One gripper of a pole climbing robot carries an eddy current probe that must touch the pole whenever the gripper holds. Design the upper half of that gripper's shell, with a place for the probe. Datum: x from the drive's face towards the pole, on the drive's axis; z towards the robot's other gripper, drawn up. As the robot stands on the pole, this gripper is above the other, and z points down.

- Probe: M12 barrel 30 mm long behind a bezel 15 mm across and 2 mm thick, nut 14 mm across flats, sprung nose with 8 mm of stroke, pointing along x at y 0.
- The pole's surface lies at x 141.8 to 143.9 in a light grip, depending on its size. The full grip presses it up to 1 mm nearer.
- The palm, 60 mm wide, fills the front up to z 5. Boards and leads reach z 3.
- Deck at z -40 with M3 threads at x 70, y ±68 and x 22, y ±46.
- Drive hub: 74 mm across, behind x 0. In front of it the head of the gripper's bracket, 70 mm across, reaches x 8. The wrist ends at x -10, and turns against the gripper.
- Lower half: meets this one along a line from x 22, z -43 to x 64, z -59 and on to the front; half widths 88 mm at x 22, 110 at x 98 and, with the corners cut, 80 at the front.
- Fingers swing out through both sides at the front: at negative y between z -88 and -25, at positive y between z -64 and -54.
- 20 a year.

The palm blocks the front up to z 5, so the probe goes above it, on z 19. A pod 50 mm wide grows out of the shell from x 40 and reaches z 32 at the front, which leaves room for the barrel, its nut and the lead.

The pod's face is at x 137.5. The nose then has to bridge 3.3 to 6.4 mm to the pole, well inside its 8 mm of stroke. The bezel takes up 2 mm of that, so at the full grip on the thinnest pole it stays 1.3 mm off. With the face 1 mm nearer the pole it would be only 0.3 mm off, which is less than a sintered shell of this size holds. A 12.3 mm hole in the 2 mm wall takes the thread.

Flared flanks, pod and deep bosses suit sintered PA12, with no tool for 20 a year. Four bosses stand on the deck. Their screws sit at the bottom of 6.5 mm wells with 2.5 mm of nylon under each head, so they are reached from outside. A hood round the drive's hub leaves 0.5 mm of air. The finger openings stay open, so the shell sheds a shower but doesn't seal. With this half underneath, a closed pod would keep the water that comes in, up to about 20 mm deep, and tip it over the boards when the gripper turns. So a 6 mm hole drains it through its roof, at x 132, y 15, beside the probe's nut. Over a 4 mm hole, surface tension would still hold some 3 mm of water. With this half on top, the little rain that the hole lets in falls on the palm.

CAD program (CadQuery, mm):

```python
"""Probe shell."""

import math
import cadquery as cq

CLEARANCE = {2.5: 2.9, 3: 3.4, 4: 4.5, 5: 5.5}


def both_sides(*points):
    return [(x, side * y) for x, y in points for side in (1, -1)]


PLATE_T = 8
SEAL_ID = 74
SEAM = 0.4  # between two covers
BOSS_D, BOSS_BORE, BOSS_FLOOR = 10, 6.5, 2.5
SHELL_ROWS = [  # x, half width, outer crown, outer edge, inner edge, inner crown, height of the rib
    (-14, 66, -96, -75, -7, 9, 0.5), (22, 88, -104, -80, -5, 12, 1), (58, 102, -108, -87, -4, 12, 2),
    (98, 110, -107, -91, -5, 12, 3), (142, 110, -101, -92, -9, 8, 3.5)]
SHELL_BACK, SHELL_FRONT, SHELL_WALL, SHELL_BEVEL, SHELL_CORNER, RIB_W = -8.5, 139, 2, 24, (90, 80), (40, 58)
JAW_Z, PIVOT = -59, (90, 60)
SHELL_SEAM, SEAM_R = [(-18, -43), (22, -43), (64, JAW_Z), (152, JAW_Z)], 80
INNER_SHELL_SCREWS = both_sides((70, 68), (22, 46))
POD = (40, SHELL_FRONT - 1, 50, 32)  # probe housing: from, to, wide, top; it stands back, so that the probe's bezel clears the pole
DRAIN_AT, DRAIN_D = (132, 15), 6  # in the pod's roof, which is its floor when this half is underneath
PROBE_Z = 19
PALM_BACK = 130
PALM_FRONT = 140
PALM_W = 60
PALM_Z = (-102, 5)
PALM_CORNER = (10, 4)
SINGLE_T = 8
PAIR_SPAN = 47
WHEEL_W = 22
WHEEL_WEB = 15
CHASSIS_GAP = 38
CHASSIS_T = 8
LEVER_TOP = JAW_Z + SINGLE_T / 2
WHEEL_Z = LEVER_TOP - SINGLE_T - WHEEL_WEB
WORM_Z = WHEEL_Z + WHEEL_W / 2
TOP_Z = WORM_Z + CHASSIS_GAP / 2
DECK_Z = TOP_Z + CHASSIS_T


def block(x, y, z):
    """A box between two values of each coordinate."""
    return (cq.Workplane("XY", origin=(sum(x) / 2, sum(y) / 2, sum(z) / 2))
            .box(abs(x[1] - x[0]), abs(y[1] - y[0]), abs(z[1] - z[0])))


def pegs(points, z, across, height):
    """Upright cylinders that stand on z at the given x and y."""
    return cq.Workplane("XY", origin=(0, 0, z)).pushPoints(points).circle(across / 2).extrude(height)


def corners_near(face, points, reach=1.5):
    return [v for v in face.Vertices() if any(math.dist((v.X, v.Y), p) < reach for p in points)]


def palm_opening(spare=0):
    """Its outer corners follow the shell's rib."""
    side, low = PALM_W / 2 + spare, PALM_Z[0] - spare
    half = [(side, PALM_Z[1] + spare), (side, low + PALM_CORNER[1]), (side - PALM_CORNER[0], low)]
    return (cq.Workplane("YZ", origin=(PALM_BACK - 1, 0, 0))
            .polyline(half + [(-y, z) for y, z in half[::-1]]).close()
            .extrude(PALM_FRONT - PALM_BACK + 1)
            .edges("|X").fillet(2))


def shell_body(wall=0):
    """Flares from the wrist to the palm: upright flanks, bevelled edges, crowned faces and a rib along the outer one."""
    sections = []
    for x, wide, crown, edge, rim, top, rib in SHELL_ROWS:
        wide, shoulder = wide - 1.15 * wall, wide - SHELL_BEVEL
        half = [(RIB_W[0] / 2, crown - rib + wall), (RIB_W[1] / 2, crown + wall), (shoulder, crown + 4 + wall), (wide, edge + 0.7 * wall),
                (wide, rim - 0.7 * wall), (shoulder, top - 4 - wall), (RIB_W[1] / 2, top - wall)]
        corners = half + [(-y, z) for y, z in half[::-1]]
        section = cq.Face.makeFromWires(cq.Wire.makePolygon([cq.Vector(y, z, 0) for y, z in corners], close=True))
        section = section.fillet2D(30, corners_near(section, [(side * y, z) for y, z in (half[2], half[5]) for side in (1, -1)]))
        section = section.fillet2D(4 - wall, corners_near(section, [(side * y, z) for y, z in half[3:5] for side in (1, -1)]))
        sections.append(section.outerWire().moved(cq.Plane.named("YZ", (x, 0, 0)).location))
    back, front, (corner_x, corner_y) = SHELL_BACK + wall, SHELL_FRONT - wall, SHELL_CORNER
    plan = [(back, 58 - wall / 2), (back + 24, 98 - wall / 2), (back + 24, 130), (corner_x - 1.4 * wall, 130), (front, corner_y - 0.4 * wall)]
    trim = (cq.Workplane("XY", origin=(0, 0, -120))
            .polyline(plan + [(x, -y) for x, y in plan[::-1]]).close()
            .extrude(140)
            .edges("|Z").fillet(12 - wall))
    return cq.Workplane(obj=cq.Solid.makeLoft(sections)).intersect(trim)


def outer_side(gap):
    """All that lies on the outer side of the seam."""
    seam = [(x, z + gap) for x, z in SHELL_SEAM]
    return (cq.Workplane("XZ")
            .polyline(seam + [(seam[-1][0], -150), (seam[0][0], -150)]).close()
            .extrude(130, both=True)
            .edges("|Y").filter(lambda e: seam[0][0] + 1 < e.Center().x < seam[-1][0] - 1)
            .fillet(SEAM_R))


def collar(wall=0):
    """Over the head of the bracket."""
    back, radius, front = SHELL_BACK + 0.3 - wall, SEAL_ID / 2 + 2.5 - wall, PLATE_T + 2.6 - wall
    return (cq.Workplane("XY")
            .polyline([(back, 0), (back, radius), (front - 2.5 + wall / 2, radius), (front, radius - 2.5 + wall / 2), (front, 0)])
            .close()
            .revolve(360, (0, 0, 0), (1, 0, 0)))


def probe_pod(wall=0):
    start, end, wide, top = POD
    outline = [(start + wall, 0), (end - 0.5 - wall, 0), (end - 0.5 - wall, top - wall), (start + 34, top - 6 - wall), (start + wall, 9 - wall)]
    return (cq.Workplane("XZ")
            .polyline(outline).close()
            .extrude(wide / 2 - wall, both=True)
            .edges().filter(lambda e: e.Center().z > 12 and abs(e.Center().y) > 1 and e.Center().x < end - 5)
            .fillet(4 - wall))


def inner_shell():
    shell = shell_body().union(collar()).union(probe_pod())
    shell = shell.cut(shell_body(SHELL_WALL)).cut(collar(SHELL_WALL)).cut(probe_pod(SHELL_WALL))
    shell = shell.cut(outer_side(SEAM / 2))

    # openings
    shell = (shell
             .cut(palm_opening(SEAM))
             .cut(block((PIVOT[0] + 8, PALM_FRONT), (48, 120), (JAW_Z - SINGLE_T / 2 - 1.5, JAW_Z + SINGLE_T / 2 + 1.5)))
             .cut(block((PIVOT[0] + 10, PALM_FRONT), (-120, -46), (JAW_Z - PAIR_SPAN / 2 - 6, JAW_Z + PAIR_SPAN / 2 + 11)))
             .cut(block((SHELL_BACK - 1, 0), (-SEAL_ID / 2 - 1, SEAL_ID / 2 + 1), (WORM_Z, 0))))

    # bosses that stand on the frame, with the screws' heads sunk in them
    bosses = pegs(INNER_SHELL_SCREWS, DECK_Z, BOSS_D, 55).intersect(shell_body(SHELL_WALL / 2))
    return (shell
            .union(bosses)
            .cut(pegs(INNER_SHELL_SCREWS, DECK_Z, CLEARANCE[3], BOSS_FLOOR))
            .cut(pegs(INNER_SHELL_SCREWS, DECK_Z + BOSS_FLOOR, BOSS_BORE, 60)))


probe_hole = cq.Workplane("YZ", origin=(POD[1] - 0.5, 0, PROBE_Z)).circle(12.3 / 2).extrude(-SHELL_WALL)
drain = pegs([DRAIN_AT], POD[3] - 2 * SHELL_WALL, DRAIN_D, 2 * SHELL_WALL)

result = inner_shell().cut(probe_hole).cut(drain)
```
